A disc brake on the outside of a hoist's gear case must be kept free of carton dust and away from fingers.

Datum: the brake's axis, on the case's flat aluminium face.
- The brake is 76 mm across; with its screw heads it stands 34 mm high.
- Its 6 mm cable leaves toward −x, 30 mm above the face.
- The face ends at x = −46.5 and y = −53 mm. On the other two sides it runs on for more than 100 mm.
- A case screw in a 10 mm recess at (−36.5, −43) must stay reachable.
- The cover must come off for brake service without touching the brake.

There is no load but a knock now and then. Sixty a year are needed.

Sixty covers a year don't pay for a mould, so this one is printed in PA12 powder, which is tough enough for knocks and needs no supports.

It is a round cup, 88 mm across and 44 mm high, with a 2.5 mm wall and a 4 mm roof. Inside, the brake has 3.5 mm of room all round and 6 mm above its screws. The outside stays 2.5 mm within the near edge of the case and clear of the screw recess. The top edge is rounded to 6 mm, which leaves 2 mm of wall at the inner corner.

Two screws hold it. Their ears, 16 mm across and 6 mm thick, can't sit toward −x or −y, where the face ends. They stand at 0° and 110° instead, 51 mm from the axis, so the brake's own screws stay tight when the cover's are undone.

Each ear runs into the cup at its full 16 mm. A plain round ear, 4 mm thick, would meet the cup in a neck only 7.2 mm wide. Both ears stand on one side, so a 300 N knock on the roof's edge from the other side tips the cup over a rim that lies only 44 − 51 × cos 55° = 15 mm beyond the screws. This puts 300 × 44 / (2 × 15) = 440 N on each ear, 7 mm out from the cup: about 160 MPa in such a neck, where printed PA12 bears 50. The full width and 6 mm of thickness bring this down to 32 MPa and leave room for a knock that loads one ear more than the other. The M4 screws are 12 mm long, so that 6 mm of each holds in the case.

The cable leaves through a 9 mm hole at its own height. That hole isn't sealed: the cover keeps dust off but isn't watertight.

A closed hole would keep the cover from coming off. The rim must rise 34 mm to pass the brake's screw heads, but the hole would catch the cable after 1.5 mm, and a 6 mm cable can't follow through the 3.5 mm gap beside the brake. So the hole runs down to the rim as a slot 5.5 mm wide, and the cover lifts straight off the cable, whose rubber gives the half millimetre. The brake's turning disc is 54 mm across and so lies 44 − 27 = 17 mm behind the slot's mouth. ISO 13857 asks for 10 mm behind a slot of up to 6 mm, but for 20 mm behind one of 6 to 8 mm, and for far more behind a wider one. Printed to ±0.3 mm, this slot is 5.8 mm wide at most, so fingers stay clear even without tape. Tape over the slot below the cable keeps the dust out, and is peeled off for service.

The part in CadQuery (millimetres):

```python
"""Brake cover."""

import math
import cadquery as cq

UP = (0, 0, 1)
ORIGIN = (0, 0, 0)
CLEAR = {3: 3.4, 4: 4.5, 5: 5.5, 6: 6.6, 8: 9, 10: 11, 12: 13.5, 16: 17.5}


def polar(r, angle, z=0, centre=(0, 0)):
    return (centre[0] + r * math.cos(math.radians(angle)), centre[1] + r * math.sin(math.radians(angle)), z)


BRAKE_COVER, BRAKE_EARS = (88, 44, 2.5), [polar(51, a, 0) for a in (0, 110)]
BRAKE_EAR, CABLE_SLOT = (16, 6), 5.5  # an ear's width and thickness; the slot stays under 6 as printed, to keep fingers off the disc


d, height, wall = BRAKE_COVER
ear_width, ear_thickness = BRAKE_EAR

cover = cq.Workplane("XY").circle(d / 2).extrude(height).faces(">Z").edges().fillet(6)

for ear in BRAKE_EARS:  # the ears run into the cup at their full width
    cover = cover.union(
        cq.Workplane(cq.Plane(ORIGIN, ear, UP))
        .center(51 / 2, 0)
        .slot2D(51 + ear_width, ear_width)
        .extrude(ear_thickness)
    )

cover = (
    cover
    .cut(cq.Workplane("XY").circle(d / 2 - wall).extrude(height - wall - 1.5))
    .cut(cq.Workplane("XY").pushPoints(BRAKE_EARS).circle(CLEAR[4] / 2).extrude(ear_thickness))
    .cut(cq.Workplane("YZ", origin=(-d / 2, 0, 30)).circle(9 / 2).extrude(6))
    # from the hole to the rim: the cover lifts off the cable
    .cut(cq.Workplane("XY", origin=(-d / 2, 0, 0)).rect(12, CABLE_SLOT).extrude(30))
)

result = cover
```
